Fixed axle for a belt idler in a robot's servo drives. Heights count from the wall that it stands on.

- The wall has a 28 mm H7 seat, 2 mm deep, with an M8 thread in its middle.
- Two 6002 bearings (15 × 32 × 9 mm, inner rings 20.4 mm outside) sit side by side from height 9 to 27. They must slide on by hand.
- The idler turns from height 4 upward; its opening on the wall side is 25 mm.
- A loose cap and one M8 screw close the top and must clamp the inner rings.
- Belt load: up to 2 kN sideways, at height 19.5 or less, at any hour of a shift.
- Ten per robot, 3,000 a year.

At 3,000 a year this should be a plain bar-turned part. Pilot and bearing seat are cut in one chucking, so they run true to each other. A collet then holds it for facing to length.

The foot is 27.98 mm across and fills the 2 mm seat, which takes the side load off the screw. To stay seated it needs 2 kN × 21.5 / 14 = 3.1 kN from the M8. It ends at height 3, 1 mm below the turning idler.

A 20 mm collar then rises to 9. It passes the idler's 25 mm opening and touches only the inner ring. The bearing seat is 14.99 mm with an 8.2 mm bore. Its weakest place is at the shoulder: 2 kN × 10.5 mm over 302 mm³ is 70 MPa, low for 42CrMo4.

The sleeve stops 0.3 mm short of the bearings' top, so the cap presses on the rings and not on the sleeve.

CAD program (FreeCAD, mm):

```python
"""Idler sleeve."""

import FreeCAD as App
import Part
from FreeCAD import Vector

BEARINGS = {6900: (10, 13.8, 22, 6), 6802: (15, 17.9, 24, 5), 6002: (15, 20.4, 32, 9)}  # bore, inner ring, outside, width
SLIP = 0.02
PILOT_DEEP = 2  # an idler's sleeve stands in a bored seat of its wall
SLEEVE_SHORT = 0.3


class Sleeve:
    """The fixed axle of a wheel on two bearings; heights count from its wall."""

    def __init__(self, bearing, screw, foot_d, foot, shoulder_d, shoulder):
        self.bearing = bearing
        self.screw = screw
        self.foot_d = foot_d
        self.foot = foot
        self.shoulder_d = shoulder_d
        self.shoulder = shoulder

    @property
    def top(self):
        return self.shoulder + 2 * BEARINGS[self.bearing][3]

    @property
    def bore(self):
        return self.screw + 0.2


IDLER_SLEEVE = Sleeve(6002, 8, 28, (-PILOT_DEEP, 3), 20, 9)


def sleeve(size):
    """The fixed axle of a wheel; its bearings slide on (g6)."""
    r, end, rim, collar = BEARINGS[size.bearing][0] / 2 - 0.005, size.top - SLEEVE_SHORT, (size.foot_d - SLIP) / 2, size.shoulder_d / 2
    low, high = size.foot
    foot = Part.makeCylinder(rim, high - low, Vector(0, 0, low))
    shoulder = Part.makeCylinder(collar, size.shoulder - high, Vector(0, 0, high))
    axle = Part.makeCylinder(r, end - 0.3 - size.shoulder, Vector(0, 0, size.shoulder))
    tip = Part.makeCone(r, r - 0.3, 0.3, Vector(0, 0, end - 0.3))
    body = foot.multiFuse([shoulder, axle, tip]).removeSplitter()
    return body.cut(Part.makeCylinder(size.bore / 2, end - low, Vector(0, 0, low)))


pin = sleeve(IDLER_SLEEVE)

result = pin
Part.show(result)
```
